Each arm of a walking toy hangs on one of these, which also swings it. All Z values run outward along the shoulder axis from the arm's middle plane; Y is up, square to the axis.

- Outer bearing: a 16.25 mm hole in the torso's wall, Z -16.2 to -14.4.
- Inner bearing: a 10.25 mm hole in a rib, Z -24.8 to -23.6. Both are split, and close round the part.
- Drive: a fork with a 5 mm slot, on a plate about 3 mm thick, meets the part at Y -15, Z -30 and swings it 15 degrees each way at 70 cycles a minute.
- Room behind the outer bearing: a round hollow in the torso, 18.7 mm in radius about the axis.
- Arm: its wall, Z -14 to -12.2, has a 10.25 mm hole and must turn on the part. Outside it, from Z -11.95, sits a spring disc with a 6.15 mm square socket, 2.9 mm deep. The disc must not turn, and a 2.6 mm tapping screw holds it from outside.

Raising the arm by hand takes 55 N mm, and children also pull on it. Yearly need: 120,000.

The hub turns in two plastic bearings and carries a third, so it is moulded in acetal, which runs well on other plastics.

From outside in, its steps follow its neighbours. A 6 mm square holds the spring disc. A 10 mm step carries the arm, and a 16 mm journal runs in the torso's wall. Behind that wall a 23 mm flange, 2 mm thick, takes a child's pull on the arm. A 10 mm stub reaches the inner rib, so the two bearings stand about 9 mm apart and the arm does not droop.

The flange runs on into a lever with a 4.6 mm pin, 15 mm below the axis. The lever's end sweeps a radius of 18.5 mm, 0.2 mm inside the torso's hollow; the journal's play can take 0.13 mm of that, so the end must not grow. Draft widens the pin to about 4.7 mm at the fork. That leaves 0.3 mm of play, which it needs, since it crosses the slot at changing angles. Lifting the arm puts 55/15 = 3.7 N on it. Over 11.5 mm to the flange that bends it to less than 5 MPa.

Stub and pin are cored out to walls of 1.5 to 1.7 mm, and a 2 mm pilot takes the screw. Journal and flange together stay a ring about 4.5 mm thick, which can sink or hold voids, so the mould's gate belongs there, with pressure held until it has set.

CAD program (CadQuery, mm):

```python
"""Arm hub."""

import math
import cadquery as cq

WALL = 1.8
RIB_DRAFT = 0.6
PLAY = 0.25  # between mouldings that run on each other
LEAD_IN = 0.3  # chamfer at the mouth of a bore and the tip of a pin
BIG_PILOT = 2.0
COLLAR_Z = -14.4
DRUM_BACK = -14
HUB_D, HUB_STEP_D, HUB_FLANGE_D, HUB_STUB_D, HUB_SQUARE = 16, 10, 23, 10, 6
HUB_LEVER, HUB_PIN_D, HUB_STUB_END, HUB_PIN_END = 15, 4.6, -25.5, -33
DETENT_H = 2.9


def lean(height, degrees=RIB_DRAFT):
    return abs(height) * math.tan(math.radians(degrees))


def peg(x, y, d, z0, z1, draft=RIB_DRAFT):
    """A round boss or core pin at x, y: d across at z0, and wider by its draft at z1."""
    return cq.Solid.makeCone(
        d / 2,
        d / 2 + lean(z1 - z0, draft),
        abs(z1 - z0),
        cq.Vector(x, y, z0),
        cq.Vector(0, 0, math.copysign(1, z1 - z0)),
    )


def lead_in(x, y, d, z, way):
    """The chamfer at z of a bore d across that opens toward way."""
    return peg(x, y, d - LEAD_IN, z - way * 1.5 * LEAD_IN, z + way * LEAD_IN / 10, 45)


HUB_FLANGE = COLLAR_Z - WALL - PLAY  # its outer face
HUB_TOP = DRUM_BACK + WALL + PLAY  # where the detent sits

# flange and lever
hub = (
    cq.Workplane("XY", origin=(0, 0, HUB_FLANGE))
    .circle(HUB_FLANGE_D / 2)
    .extrude(-2)
    .center(0, -HUB_LEVER / 2)
    .slot2D(HUB_LEVER + HUB_PIN_D + 2.4, HUB_PIN_D + 2.4, 90)
    .extrude(-2)
)

# journal, step and detent square
journal = cq.Workplane("XY", origin=(0, 0, HUB_FLANGE)).circle(HUB_D / 2).extrude(DRUM_BACK - HUB_FLANGE)
step = cq.Workplane("XY", origin=(0, 0, DRUM_BACK)).circle(HUB_STEP_D / 2).extrude(HUB_TOP - DRUM_BACK)
square = cq.Workplane("XY", origin=(0, 0, HUB_TOP)).rect(HUB_SQUARE, HUB_SQUARE).extrude(DETENT_H)
hub = hub.union(journal).union(step).union(square)

# stub and lever pin
hub = (
    hub.union(peg(0, 0, HUB_STUB_D, HUB_STUB_END, HUB_FLANGE - 1))
    .union(peg(0, -HUB_LEVER, HUB_PIN_D, HUB_PIN_END, HUB_FLANGE - 1))
    .faces("<Z or >Z")
    .edges()
    .chamfer(LEAD_IN)
)

# cores and screw pilot
hub = (
    hub.cut(peg(0, 0, HUB_STUB_D - 3.4, HUB_FLANGE + 1, HUB_STUB_END))
    .cut(peg(0, -HUB_LEVER, 1.7, HUB_PIN_END + 3, HUB_FLANGE))
    .cut(peg(0, 0, BIG_PILOT, HUB_FLANGE, HUB_TOP + DETENT_H))
    .cut(lead_in(0, 0, BIG_PILOT, HUB_TOP + DETENT_H, 1))
)

result = hub
```
